We need a holder for the lower part of a small drone motor, 300,000 a year. Take the seat face in the lower shell as datum.

The motor can is 7.0 mm in diameter and 20 mm long. Its top touches a cap 8.3 mm above the seat, so its lower end hangs 11.7 mm below. Two 0.5 mm leads leave that end and must turn up beside the can.

The shell has a 10.24 mm hole under an 11.9 mm recess. From above, four feet, 1 mm wide and 90° apart, come down to 0.76 mm over the seat. One has a toe reaching almost to the seat, between radius 4.8 and 5.7 mm, to fix the holder's angle.

A knock can push the can down with 10 N. Fitting a propeller pushes it with about 60 N, with the holder backed from below. The motor runs hot and needs air.

The can has to be gripped, yet air and leads must pass it. The bore therefore has four lobes of 4.2 mm radius between four flats, and a rib on each flat stands 6.9 mm across. The can is 0.1 mm wider, which moulded PP takes without cracking. A lobe leaves about 0.6 mm beside the can, enough for a 0.5 mm lead.

The can stands on a 1.2 mm floor, which passes the propeller's fitting force straight to the backing tool. A notch in the floor's hole lets the leads out. Four slots, 1.7 mm wide at the bottom edge, run out through it, so they need no slide. Outside, shallow flutes lie over the flats and hold the wall there to about 0.9 mm.

The flange is 11.6 mm across and 0.8 mm thick, so the feet nip it by 0.04 mm. Its 1.2 mm notch takes the toe.

The part in FreeCAD (millimetres):

```python
"""Motor cup."""

import math
import FreeCAD as App
import Part
from FreeCAD import Vector

DRAFT = 1.0
MOTOR_L = 20
MOTOR_FACE = 7.2  # top of the can, above the seam between the drone's two shells
FOOT_W = 1.0
CUP_SEAT = -1.1  # the seat face, from the same seam; the part's own z = 0 lies on it
CUP_R, CUP_L = 5.0, 12.9
CUP_FLOOR = MOTOR_FACE - MOTOR_L - CUP_SEAT + CUP_L  # the can stands on the floor and reaches the cap
CUP_BORE_R, CUP_FLAT, CUP_GRIP_R, CUP_HOLE_R, CRUSH_RIB_W = 4.2, 3.55, 3.45, 2.6, 0.6
FLANGE_R, FLANGE_T, KEY_PLAY = 5.8, 0.8, 0.2  # a toe of the upper shell clocks the flange by its notch
FLUTE_W, FLUTE_DEEP = 2.4, 0.4
SLOT_W, SLOT_HIGH = 1.6, 4.9


def cone(r, z0, z1, draft=DRAFT):
    """A round boss or pin of radius r at z0 that narrows toward z1."""
    h = abs(z1 - z0)
    return Part.makeCone(r, r - h * math.tan(math.radians(draft)), h, Vector(0, 0, z0), Vector(0, 0, z1 - z0))


def tapered_block(x0, length, width, z0, z1, taper):
    """A block from x0 outward, whose sides lean in by taper degrees from z0 to z1."""
    inset = abs(z1 - z0) * math.tan(math.radians(taper))
    wires = []
    for z, d in ((z0, 0), (z1, inset)):
        xa, xb, y = x0 + d, x0 + length - d, width / 2 - d
        wires.append(Part.makePolygon([
            Vector(xa, -y, z), Vector(xb, -y, z), Vector(xb, y, z), Vector(xa, y, z), Vector(xa, -y, z),
        ]))
    return Part.makeLoft(wires, True, True)


def four(shape):
    """The shape at each quarter turn about the cup's axis."""
    return [shape.rotated(Vector(0, 0, 0), Vector(0, 0, 1), turn) for turn in range(0, 360, 90)]


def make_motor_cup():
    cup = cone(CUP_R, 0, -CUP_L, 1.1)
    cup = cup.makeChamfer(0.3, [e for e in cup.Edges if abs(e.CenterOfMass.z + CUP_L) < 0.01])
    cup = cup.cut(flutes())
    cup = cup.fuse(Part.makeCylinder(FLANGE_R, FLANGE_T)).removeSplitter()
    notch_w = FOOT_W + KEY_PLAY
    notch_x = FLUTE_DEEP - CUP_R - 0.1
    cup = cup.cut(Part.makeBox(2, notch_w, FLANGE_T, Vector(notch_x - 2, -notch_w / 2, 0)))
    cup = cup.cut(cup_room())
    cup = cup.cut(cup_openings())
    return cup.removeSplitter()


def flutes():
    return four(tapered_block(CUP_R - FLUTE_DEEP, 2, FLUTE_W, 0, -CUP_L - 1, -1))


def cup_room():
    """Four lobes for air and leads, between four flats whose crush ribs grip the can"""
    floor = -CUP_L + CUP_FLOOR
    room = cone(CUP_BORE_R, FLANGE_T, floor, 0.6)
    room = room.cut(four(tapered_block(CUP_FLAT, 2, 2 * FLUTE_W, floor, FLANGE_T, 0.6)))
    rib = Part.makeBox(1, CRUSH_RIB_W, FLANGE_T - floor, Vector(CUP_GRIP_R, -CRUSH_RIB_W / 2, floor))
    room = room.cut(four(rib))
    room = room.fuse(cone(CUP_GRIP_R + 0.4, FLANGE_T, FLANGE_T - 0.8, 30))  # lead-in
    return room.removeSplitter()


def cup_openings():
    """Four slots, the floor's hole and its notch for the leads."""
    bottom = -CUP_L - 1
    hole = cone(CUP_HOLE_R, bottom, -CUP_L + CUP_FLOOR + 0.5)
    notch = Part.makeBox(2.8, 1.6, CUP_FLOOR + 1.5, Vector(CUP_HOLE_R - 1.4, -0.8, bottom))
    notch = notch.rotated(Vector(0, 0, 0), Vector(0, 0, 1), 45)

    x = CUP_HOLE_R - 0.4
    top = bottom + SLOT_HIGH + 1
    half = (SLOT_W + 0.2) / 2
    half_top = half - (SLOT_HIGH + 1) / math.tan(math.radians(87.5))
    profile = Part.makePolygon([
        Vector(x, -half, bottom), Vector(x, half, bottom),
        Vector(x, half_top, top), Vector(x, -half_top, top), Vector(x, -half, bottom),
    ])
    slot = Part.Face(profile).extrude(Vector(3, 0, 0))
    corners = [e for e in slot.Edges if abs(e.CenterOfMass.z - top) < 0.01 and abs(e.Length - 3) < 0.01]
    slot = slot.makeFillet(0.55, corners)

    return hole.fuse([notch] + four(slot)).removeSplitter()


result = make_motor_cup()
Part.show(result)
```
